A lamp bar sits above the camera of an underwater vehicle. Its LEDs are mounted on a metal core, and this part keeps the sea off them while letting the light out.

- Core: 15.9 mm in diameter, with O-rings 13.5 × 1.5 in grooves of 13.6 mm floor, 31 mm each side of the middle. The part slides on over them from one end.
- A screw through the core's holder leaves the part room up to 40 mm each side of the middle.
- The hull's front ring, 118 mm across, is drawn out beneath it for service; the two axes are 72 mm apart.
- Clear towards the front, where the LEDs shine.
- 300 m depth (3 MPa), salt water, 20 a year.

Clear, seawater-proof and easy to machine: acrylic, turned and polished. The 16 mm bore squeezes the O-rings by 20%, from 1.5 to 1.2 mm.

Outside it is 22 mm, a 3 mm wall. At 3 MPa the bore sees 2 × 3 × 11² / (11² - 8²) = 12.7 MPa. Acrylic breaks near 70, but it creeps, so I want that margin. The ring below passes with 72 - 59 - 11 = 2 mm to spare.

The tube is 72 mm long, 5 mm beyond the middle of each O-ring and short of the screw. The mouth at both ends opens to 17.4, wider than the 16.6 over the O-rings. A plain inside chamfer of 0.7 mm would open it as far, but at 45° to the axis, where O-rings need a lead-in of 15 to 20°, and its inner edge can nick them. So each mouth is a 20° cone from 17.4 down to the bore, 0.7 / tan 20° = 1.9 mm long, with its inner edge polished round; it ends 34.1 mm from the middle, clear of the O-rings at 31. The outer edges get 0.3 mm, enough to stop chipping.

The part in CadQuery (millimetres):

```python
"""Bar tube."""

import math
import cadquery as cq

BAR_TUBE_D = 22
BAR_TUBE_HALF = 36
BAR_BORE = 16
BAR_MOUTH, BAR_ENTRY = 17.4, 20  # diameter of the mouths, and angle of their lead-in for the O-rings

BAR_ENTRY_END = BAR_TUBE_HALF - (BAR_MOUTH - BAR_BORE) / 2 / math.tan(math.radians(BAR_ENTRY))  # the edge here is polished round
BAR_TUBE_INSIDE = [(BAR_MOUTH, BAR_TUBE_HALF), (BAR_BORE, BAR_ENTRY_END), (BAR_BORE, -BAR_ENTRY_END), (BAR_MOUTH, -BAR_TUBE_HALF)]

bore = (
    cq.Workplane("XZ")
    .polyline([(0, BAR_TUBE_HALF), *[(d / 2, z) for d, z in BAR_TUBE_INSIDE], (0, -BAR_TUBE_HALF)])
    .close()
    .revolve(360, (0, 0, 0), (0, 1, 0))
)

tube = (
    cq.Workplane("XY")
    .cylinder(2 * BAR_TUBE_HALF, BAR_TUBE_D / 2)
    .faces("|Z")
    .edges()
    .chamfer(0.3)
    .cut(bore)
)

result = tube
```
